Rear end of a servo motor's frame; it holds the floating ball bearing, the encoder and the cover.

- Datum: joint face with the housing z = 0, z rearward; angles seen from the rear.
- Housing: 86 mm square, bore 80 mm, O-ring 77 × 1.5; its corners are notched back to 27.5 mm from both centre lines, radius 8.5 mm, to clear the motor's mounting screws.
- Four M4 tie bolts at (38.8, 23.4) and quarter turns, tips at z = 6.5.
- Bearing: 35 mm outside, z = −7.5 to 3.5, free to slide; a split wave washer, 35.6 mm outside, fills z = 3.5 to 5 and must stay put during assembly.
- Shaft: 15 mm up to z = 4.5, then an 8 mm tail that runs on through the plate to the encoder.
- Wiring board: 43 to 72.4 mm across, z = −4.5 to −2.9. Its header, 5.6 × 14 mm, passes rearward at radius 23.6, 45°, long side tangential; a latch adds 3 mm at the counterclockwise end.
- Cover: joint at z = 7.5, bore 66 mm, O-ring 63 × 1.5, four M3 screws at (23.7, 35.7) and quarter turns.
- Encoder feet: M3 at radius 27, 0° and 180°, z = 12; earth screw likewise at −60°.
- Loads: 166 N radial, 160 N axial. 20,000 a year.

Many neighbours meet on one thin plate, so it is die-cast in A380, then turned on both sides, drilled, tapped and painted, with the seats and the earth boss left bare.

The plate is 7.5 mm thick. That gives the M4 bolts 6 mm of full thread, 1.5 diameters, with the tip still inside. A well in the front leaves 3.5 mm outside the cover's pilot and 4.1 mm inside it, where the back stays as cast; five ribs that keep clear of the header stiffen it.

The 40 mm hub passes through the wiring board's 43 mm hole, so bearing and board share the same length. Its seat is 35.02 mm, loose enough for the ring to slide. A groove 36 mm across at the seat's floor lets the wave washer snap in.

Behind, a 66 mm pilot centres the cover and carries its O-ring. Three 7 mm bosses end level with it for the encoder and earth screws. The header's window is 6.2 × 18.9 mm at its narrowest, shifted 1.4 mm toward the latch.

CAD program (FreeCAD, mm):

```python
"""Rear shield. Drawn with z = 0 at the joint face; stations (..._Z) count from the motor's mounting face, 101.5 ahead of it."""

import FreeCAD as App
import Part
from FreeCAD import Vector
from math import cos, radians, sin, tan

FRAME = 86
FLANGE_T = 10
HOUSING_L = 91.5
REAR_T = 7.5
REAR_Z = FLANGE_T + HOUSING_L
RELIEF, RELIEF_R = 27.5, 8.5                    # corner reliefs, which clear the mounting screws
BOLT_AT = (38.8, 23.4)
STOCK = 0.6
DRAFT = 1
BLEND = 0.6
LEAD_IN, SLIP = 0.5, 0.02                       # chamfer of a seat; play of a pilot
GLAND_W = 2
GLAND_DEPTH = 1.2
GLAND_AT = 1.3
WELL_D = 73.5
RIB_W = 2.5
STATOR_D = 80
HEADER_R, HEADER_ANGLE = 23.6, 45               # the wiring board's phase header
REAR_BEARING, REAR_BEARING_Z = (15, 35, 11, 21.4), 94       # 6202
REAR_PILOT_L, REAR_HUB_D, REAR_HUB_L, REAR_WELL, REAR_THROAT = 4.5, 40, 8.5, 4, 17
WAVE_GAP = 1.5
WAVE_GROOVE_D, WAVE_GROOVE_W = 36, 2            # the split washer snaps in here
WAVE_Z = REAR_BEARING_Z + REAR_BEARING[2]
WAVE_FLOOR = WAVE_Z + WAVE_GAP - REAR_Z
COVER_PILOT_D, COVER_PILOT_ID, COVER_PILOT_L = 66, 59, 4.5
BOSS_R, BOSS_D, SPRING_ANGLES, EARTH_ANGLE = 27, 7, (0, 180), -60
HEADER_WINDOW, LATCH_SHIFT = (6.5, 19.2, 1.5), 1.4          # across, along and corner; it is longer on the latch's side
COVER_SCREW_AT = (23.7, 35.7)
ORIGIN, UP = Vector(0, 0, 0), Vector(0, 0, 1)


def slope(angle):
    return tan(radians(angle))


def turn(point, angle):
    c, s = cos(radians(angle)), sin(radians(angle))
    return point[0] * c - point[1] * s, point[0] * s + point[1] * c


def polar(radius, angle):
    return turn((radius, 0), angle)


def pinwheel(point):
    return [turn(point, 90 * k) for k in range(4)]


def at_height(points, z):
    return [Vector(x, y, z) for x, y in points]


def outline(corners):
    """A closed wire through corners (x, y) or (x, y, corner radius)."""
    points = [Vector(c[0], c[1], 0) for c in corners]
    bends = []
    for i, corner in enumerate(corners):
        point = points[i]
        if len(corner) == 3:
            radius = corner[2]
            before = (points[i - 1] - point).normalize()
            after = (points[(i + 1) % len(points)] - point).normalize()
            half = before.getAngle(after) / 2
            run = radius / tan(half)
            middle = point + (before + after).normalize() * (radius / sin(half) - radius)
            bends.append([point + before * run, middle, point + after * run])
        else:
            bends.append([point])
    edges = []
    for i, bend in enumerate(bends):
        if len(bend) == 3:
            edges.append(Part.Arc(*bend).toShape())
        edges.append(Part.LineSegment(bend[-1], bends[(i + 1) % len(bends)][0]).toShape())
    return Part.Wire(edges)


def section(corners):
    """Half of a round piece's section, through corners (diameter, z) or (diameter, z, corner radius)."""
    wire = outline([(d / 2, *rest) for d, *rest in corners])
    return Part.Face(wire.rotated(ORIGIN, Vector(1, 0, 0), 90))


def revolve(face):
    return face.revolve(ORIGIN, UP, 360)


def ring(inside, outside, start, end):
    return section([(inside, start), (outside, start), (outside, end), (inside, end)])


def pilot_waste(d, inside, face, length):
    """What the lathe takes off round a pilot that stands on a face: it leaves a lead-in and an O-ring groove."""
    way, d = (1 if length > 0 else -1), d - SLIP
    end, root, near, far = face + length, d - 2 * GLAND_DEPTH, face + way * GLAND_AT, face + way * (GLAND_AT + GLAND_W)
    return section([(2 * FRAME, face), (d, face), (d, near), (root, near), (root, far), (d, far), (d, end - way * LEAD_IN), (d - 2 * LEAD_IN, end),
                    (inside, end), (inside, end + way), (2 * FRAME, end + way)])


def midpoint(edge):
    return edge.valueAt((edge.FirstParameter + edge.LastParameter) / 2)


def level(shape, z):
    return [edge for edge in shape.Edges
            if all(abs(p.z - z) < 0.01 for p in (edge.valueAt(edge.FirstParameter), midpoint(edge), edge.valueAt(edge.LastParameter)))]


def rim_at(shape, d):
    return [edge for edge in shape.Edges if isinstance(edge.Curve, Part.Circle) and abs(2 * edge.Curve.Radius - d) < 0.01]


def relieved_square(side, inset=0):
    """The frame's outline: a square whose corners are cut away."""
    half, wall, edge = side / 2 - inset, RELIEF - inset, 0.8 - inset
    return outline([(*turn((x, y), 90 * k), r) for k in range(4) for x, y, r in ((half, wall, edge), (wall, wall, RELIEF_R + inset), (wall, half, edge))])


def drafted_plate(side, top):
    """The two outlines of a cast plate that rises from the parting to z = top."""
    return [relieved_square(side).translated(Vector(0, 0, -STOCK)),
            relieved_square(side, (top + STOCK) * slope(DRAFT)).translated(Vector(0, 0, top))]


def tapered_block(across, along, height, taper, corner=0):
    """A block that narrows from a rectangle centred on the origin."""
    wires = []
    for z, inset in ((0, 0), (height, abs(height) * slope(taper))):
        x, y = across / 2 - inset, along / 2 - inset
        radius = (corner - inset,) if corner else ()
        wire = outline([(x, y, *radius), (-x, y, *radius), (-x, -y, *radius), (x, -y, *radius)])
        wires.append(wire.translated(Vector(0, 0, z)))
    return Part.makeLoft(wires, True, True)


def rear_bosses():
    return [polar(BOSS_R, angle) for angle in (*SPRING_ANGLES, EARTH_ANGLE)]


HEADER_PLACE = App.Placement(ORIGIN, App.Rotation(UP, HEADER_ANGLE)) * App.Placement(Vector(HEADER_R, 0, 0), App.Rotation(UP, 180))


def rear_casting():
    back, pilot_end, hub_end, top = REAR_T + STOCK, -REAR_PILOT_L - STOCK, -REAR_HUB_L - STOCK, REAR_T + COVER_PILOT_L + STOCK
    casting = Part.makeLoft(drafted_plate(FRAME, back), True, True)
    pilot = STATOR_D + 2 * STOCK
    casting = casting.fuse(revolve(section([(0, -STOCK), (pilot + 0.3, -STOCK), (pilot, pilot_end), (REAR_HUB_D + 2, pilot_end),
                                            (REAR_HUB_D + 2, hub_end), (0, hub_end)]))).removeSplitter()
    casting = casting.makeFillet(BLEND, rim_at(casting, pilot + 0.3))
    casting = casting.cut(revolve(section([(REAR_HUB_D - 0.5, hub_end), (REAR_HUB_D + 0.5, REAR_WELL, 1.5),
                                           (WELL_D - 0.3, REAR_WELL, 1.5), (WELL_D + 1, hub_end)]))).removeSplitter()

    # ribs, clear of the phase header
    rib_angles = range(90, 390, 60)
    rib = tapered_block((WELL_D - REAR_HUB_D) / 2 + 3, RIB_W + 0.3, -REAR_WELL, 2)
    rib = rib.translated(Vector((REAR_HUB_D + WELL_D) / 4, 0, REAR_WELL + 1))
    casting = casting.fuse([rib.rotated(ORIGIN, UP, angle) for angle in rib_angles]).removeSplitter()
    crest = 1
    roots = []
    for edge in casting.Edges:
        middle = midpoint(edge)
        if not crest - 0.01 < middle.z < REAR_WELL + 0.01:
            continue
        if middle.z < crest + 0.01 and edge.Length > 2 * RIB_W:     # the long edges of a crest stay sharp
            continue
        if any(x > 0 and abs(y) < RIB_W for x, y in (turn(middle, -angle) for angle in rib_angles)):
            roots.append(edge)
    casting = casting.makeFillet(BLEND, roots)

    # the cover's pilot, with bosses for leaf spring and earth screw
    pilot = COVER_PILOT_D + 2 * STOCK
    casting = casting.fuse(revolve(section([(COVER_PILOT_ID - 0.5, back), (pilot + 0.3, back), (pilot, top), (COVER_PILOT_ID, top)]))).removeSplitter()
    boss = Part.makeCone(BOSS_D / 2 + 0.25, BOSS_D / 2, top - back, Vector(BOSS_R, 0, back))
    casting = casting.fuse([boss.rotated(ORIGIN, UP, angle) for angle in (*SPRING_ANGLES, EARTH_ANGLE)]).removeSplitter()
    casting = casting.makeFillet(BLEND, [edge for edge in level(casting, back) if midpoint(edge).Length < Vector(pilot / 2 + 1, 0, back).Length])

    across, along, corner = HEADER_WINDOW
    window = tapered_block(across, along, back - REAR_WELL + 2.5, 1.5, corner)
    place = HEADER_PLACE * App.Placement(Vector(0, -LATCH_SHIFT, REAR_WELL - 2), App.Rotation())
    casting = casting.cut(window.transformed(place.toMatrix()))
    seat, floor = REAR_BEARING[1] - 2 * STOCK, WAVE_FLOOR - STOCK
    casting = casting.cut(revolve(section([(0, hub_end), (seat + 0.3, hub_end), (seat - 0.8, floor, 0.8), (REAR_THROAT, floor),
                                           (REAR_THROAT - 0.4, back), (0, back)])))
    return casting.removeSplitter()


def rear_bore():
    """The floating bearing's seat, from the hub's end."""
    seat = REAR_BEARING[1] + SLIP
    return [(seat + 2 * LEAD_IN, -REAR_HUB_L), (seat, LEAD_IN - REAR_HUB_L), (seat, WAVE_FLOOR), (REAR_THROAT - 2, WAVE_FLOOR)]


def holes(points, d):
    return [Part.makeCylinder(d / 2, 2 * FRAME, point) for point in at_height(points, -FRAME)]


shield = rear_casting()
shield = shield.cut(revolve(pilot_waste(STATOR_D, WELL_D - 2, 0, -REAR_PILOT_L)))
shield = shield.cut(revolve(pilot_waste(COVER_PILOT_D, 0, REAR_T, COVER_PILOT_L)))
shield = shield.cut(revolve(section([(REAR_THROAT - 2, -REAR_HUB_L - 1), (WELL_D, -REAR_HUB_L - 1), (WELL_D, -REAR_HUB_L), *rear_bore()])))
shield = shield.cut(holes(pinwheel(BOLT_AT), 4))
shield = shield.cut(holes(pinwheel(COVER_SCREW_AT) + rear_bosses(), 3))
shield = shield.cut(revolve(ring(REAR_BEARING[1], WAVE_GROOVE_D, WAVE_FLOOR - WAVE_GROOVE_W, WAVE_FLOOR)))

result = shield.removeSplitter()
Part.show(result)
```
